- Anchors the rear eye of an electric lift cylinder to a mower's frame. Two of these flank each eye, which is 20 mm wide, with 21 mm between them.
- Datum: the axis of the eye's 6 mm pin, which lies across the machine.
- The frame offers the flat top of a 30 mm square tube, also lying across. Its centreline is 50 mm behind the pin and its top 46.4 mm below.
- The cylinder lies level and points forward. Its gear housing is 44 mm wide, wider than the gap, and begins 14 mm ahead of the pin.
- Load: 1,500 N along the cylinder at stall, so 750 N on each lug, both ways.
- Sheltered by the shell, but damp. 1,200 a year.

The stall force acts 46.4 mm above the tube, so each lug's foot takes 750 × 0.0464 = 35 N m. A foot 24 mm long in 6 mm plate has a section modulus of 576 mm³ and sees about 60 MPa, which S235 carries easily. The foot's 24 mm also stays on the flat of the 30 mm tube.

From there the plate leans forward to the pin. It ends 11 mm ahead of the axis, which leaves 3 mm to the gear housing. The hole is 6.2 mm, and the pin presses on 6 × 6 mm with 21 MPa, so no bush is needed.

The part is flat and laser cut, so it can be used on either side of the eye.

CAD program (FreeCAD, mm):

```python
"""Cylinder lug. About the cylinder's rear pin; its foot stands on the cross tube."""

import math
import FreeCAD as App
import Part
from FreeCAD import Vector

PLATE = 6  # the lug's thickness
FRAME_TOP = 236
CROSS_Y = 185
CUT_HIGH = 70
CUT_LOW = 20
LINK_L = 120
SHAFT_YS = (-45, 315)
SHAFT_Z = 165
LIFT_ANGLE = math.degrees(math.asin((CUT_HIGH - CUT_LOW) / 2 / LINK_L))
CYLINDER_CLOSED = 155
CYLINDER_PIN = 6


def polar(radius, degrees, centre=(0, 0)):
    return centre[0] + radius * math.cos(math.radians(degrees)), centre[1] + radius * math.sin(math.radians(degrees))


def plate(points, thickness):
    """A polygon plate, with a corner radius as the third value of a point."""
    corners = [Vector(p[0], p[1], 0) for p in points]
    shape = Part.Face(Part.makePolygon(corners + corners[:1])).extrude(Vector(0, 0, thickness))
    for p in points:
        if len(p) > 2:
            middle = Vector(p[0], p[1], thickness / 2)
            edges = [e for e in shape.Edges if e.CenterOfMass.distanceToPoint(middle) < 0.001]
            shape = shape.makeFillet(p[2], edges)
    return shape


def on_crank(shaft_y, radius, angle):
    """y and z of a hole in a raised crank: at 180 degrees its link, at 90 its upright arm."""
    return polar(radius, angle - LIFT_ANGLE, (shaft_y, SHAFT_Z))


ROD_PIN = on_crank(SHAFT_YS[0], LINK_L, 90)
CYLINDER_PIVOT = (ROD_PIN[0] + CYLINDER_CLOSED, ROD_PIN[1])

foot, drop = CROSS_Y - CYLINDER_PIVOT[0], FRAME_TOP - CYLINDER_PIVOT[1]
lug = plate([(foot - 12, drop), (foot + 12, drop), (foot + 12, drop + 22, 20), (6, 11, 10), (-11, 11, 10), (-11, -7, 10)], PLATE)
lug = lug.cut(Part.makeCylinder(CYLINDER_PIN / 2 + 0.1, PLATE + 2, Vector(0, 0, -1)))

result = lug
Part.show(result)
```
